Under each foot of a standing figure there is a plate that ties the ankle's post to the base and keeps the foot from turning. Dimensions are from the figure's centre: "out" to either side, "ahead" toward the audience.

Each post is an 18 mm hexagon, 107 mm out, with two flats facing sideways. It runs down through the plate and is also welded to the side of the base's member next to it, 98 mm out. The left post stands 188 mm ahead, the right one 173 mm. Under each sole a round peg, 17.4 mm across and 3 mm long, sits 123 mm ahead of its post.

The plate lies on the base's level top and is welded to three members there. Two run front to back, covering 58 to 98 mm and 183 to 223 mm out. The third runs across, with its rear edge 340 mm ahead.

A sideways push on the leg puts about 100 N on the post, 100 mm above the plate. Dry hall, painted, in full view. Two plates a year, one per foot; I'd like a single pattern.

Post and peg are 123 mm apart on both feet, so one pattern can serve if it turns end for end. I centre the plate 110 mm out and 242 mm ahead. The holes then lie 54 mm to one side of the middle and 69 mm to the other, both 3 mm off the long centre line. On the left foot the first takes the post; on the right foot, the second. Either hole may get the post, so both are hexagons, 18.2 mm across flats. The round peg has 0.4 mm of play each side.

At 156 x 208 mm the plate overlaps the front member by 6 mm and the outer one by 5 mm, enough for a weld along each edge. The post brings only 100 N x 0.1 m = 10 Nm, shared with its own weld to the base, so 3 mm S235 will do.

It is laser-cut with 12 mm corners. Four shallow drill-point dimples mark the top.

The part in CadQuery (millimetres):

```python
"""Foot plate, drawn upside down: the origin is the centre of its top face, and z runs down into the plate."""

import math
import cadquery as cq

WELD_PLAY = 0.2  # of a pin, sleeve or tab that is welded into a hole
FOOT_PLATE, FOOT_PLATE_T, FOOT_PLATE_R = (156, 208), 3, 12
FOOT_PLATE_AT = (110, -242)
DIMPLES, DIMPLE_D, DIMPLE_RIM = (106, 164), 6, 0.2  # one near each corner of a foot plate
ANKLE_X = 107
ANKLE_POST_AF = 18


def drill(d, depth):
    """What a pointed drill takes out, from the origin along z."""
    return (
        cq.Workplane("XZ")
        .polyline([(0, 0), (d / 2, 0), (d / 2, depth), (0, depth + 0.3 * d)])
        .close()
        .revolve(360, (0, 0), (0, 1))
    )


def foot_plate_blank():
    """One hole takes the ankle's post, the other the peg under the foot. Turned end for end, the plate serves either side."""
    corner_r = (ANKLE_POST_AF + WELD_PLAY) / 2 / math.cos(math.radians(30))
    corners = [
        (corner_r * math.cos(math.radians(a)), corner_r * math.sin(math.radians(a)))
        for a in range(30, 390, 60)
    ]
    hole = cq.Workplane("XY").polyline(corners).close().extrude(FOOT_PLATE_T)
    plate = (
        cq.Workplane("XY")
        .rect(*FOOT_PLATE)
        .extrude(FOOT_PLATE_T)
        .edges("|Z")
        .fillet(FOOT_PLATE_R)
    )
    for y in FOOT_PLATE_HOLES:
        plate = plate.cut(hole.translate((ANKLE_X - FOOT_PLATE_AT[0], y, 0)))
    return plate


DIMPLES_AT = [(i * DIMPLES[0] / 2, j * DIMPLES[1] / 2, 0) for i in (-1, 1) for j in (-1, 1)]

LEFT = (-1, -188)  # side, y of the ankle
RIGHT = (1, -173)
LEGS = (LEFT, RIGHT)
FOOT_PLATE_HOLES = [-side * (ankle_y - FOOT_PLATE_AT[1]) for side, ankle_y in LEGS]

plate = foot_plate_blank()
for at in DIMPLES_AT:
    plate = plate.cut(drill(DIMPLE_D, DIMPLE_RIM).translate(at))

result = plate
```
